A crossed roller bearing has a split outer ring, and this is its motor-side half, 5,000 a year. With the rollers' plane as zero and the load side positive, thirty 5 x 4.8 mm rollers on a 59 mm circle lean at 45° on both halves, up to 1.28 kN each, round a 58 mm inner ring; the other half enters with a 69.19 mm spigot down to 0.6 mm and a 67 mm nose down to 0.1 mm, round which an O-ring seals on this half at 0 mm, and bears at 2.5 mm, held by four M3 screws on 74 mm that end at -5 mm. At -7 mm a gear housing, 80 mm across, meets it with a 64.97 mm spigot 2 mm long and an O-ring between 67 and 69.2 mm, and twelve M3 screws on 74 mm, 30° apart with the four midway between neighbours, pass through into that housing; everything runs in grease.

Hard raceway and sound threads are wanted in one piece. Bearing tube of 100Cr6 is delivered at 30 HRC, turned, drilled and tapped, and then only the raceway is induction hardened before grinding.

This half carries one 45° flank of the V, from 66.07 mm diameter in the rollers' plane to a 60 mm bore, which clears the inner ring by 1 mm all round. Over about 4 mm of contact, 1.28 kN gives some 2.1 GPa, which calls for the hard case.

A 69.2 mm pilot takes the other half with 0.01 mm of play and is ground together with the raceway, so the two flanks meet true. On the housing side a 65 mm recess, 2.3 mm deep, leaves 0.3 mm beyond the 2 mm spigot, so the flat faces seat and squeeze the O-ring.

Twelve plain 3.4 mm holes pass the long screws. Four M3 threads give the short ones 7.5 mm of engagement and hold the bearing together before it is mounted.

The model, in build123d:

```python
"""Front outer ring."""

from math import sqrt
from build123d import *

EDGE = 0.3
LEAD = 0.5
ROOT = 0.5  # radius of inside corners
BODY_D = 80
SPIGOT_D, SPIGOT_L = 65, 2  # centres the output bearing
ROLLER_D = 5
ROLLER_PCD = 59
RING_GAP = 1
PRELOAD = 0.003  # the closed raceway is so much narrower than its rollers, which are picked from grades of 0.001 after gauging it
VEE = (ROLLER_D - PRELOAD) / sqrt(2)  # half the diagonal of the square raceway
VEE_MOUTH = VEE - RING_GAP / 2
OUTER_ROOT_R = ROLLER_PCD / 2 + VEE
OUTER_BORE_R = (ROLLER_PCD + RING_GAP) / 2
HALF_T = 7  # from the rollers to each face of the outer ring
SPLIT_PILOT_D = 69.2
SPLIT_Z = 2.5
RECESS_FLOOR = SPIGOT_L + EDGE - HALF_T
SCREW_PCD, SCREW_HOLE = 74, 3.4
BEARING_SCREW_COUNT = 12
JOINING_SCREW, JOINING_SCREW_COUNT, JOINING_START = (3, 12), 4, 75


def half_section(corners):
    """The sketch of a turned piece through corners (r, z); a third number chamfers that corner, or rounds it if negative."""
    with BuildSketch(Plane.XZ) as half:
        with BuildLine():
            Polyline(*[corner[:2] for corner in corners], close=True)
        make_face()
        for r, z, size in sorted((c for c in corners if len(c) == 3), key=lambda c: abs(c[2])):
            vertex = half.vertices().sort_by_distance((r, z))[0]
            if size > 0:
                chamfer(vertex, size)
            else:
                fillet(vertex, -size)
    return half.sketch


with BuildPart() as ring:
    revolve(half_section([
        (SPIGOT_D / 2, -HALF_T, LEAD),
        (BODY_D / 2, -HALF_T),
        (BODY_D / 2, SPLIT_Z),
        (SPLIT_PILOT_D / 2, SPLIT_Z, EDGE),
        (SPLIT_PILOT_D / 2, 0, -ROOT),
        (OUTER_ROOT_R, 0),
        (OUTER_BORE_R, -VEE_MOUTH),
        (OUTER_BORE_R, RECESS_FLOOR, EDGE),
        (SPIGOT_D / 2, RECESS_FLOOR, -ROOT),
    ]), Axis.Z)
    with PolarLocations(SCREW_PCD / 2, BEARING_SCREW_COUNT):
        Hole(SCREW_HOLE / 2)
    with PolarLocations(SCREW_PCD / 2, JOINING_SCREW_COUNT, JOINING_START):
        Hole(JOINING_SCREW[0] / 2)

result = ring.part
```
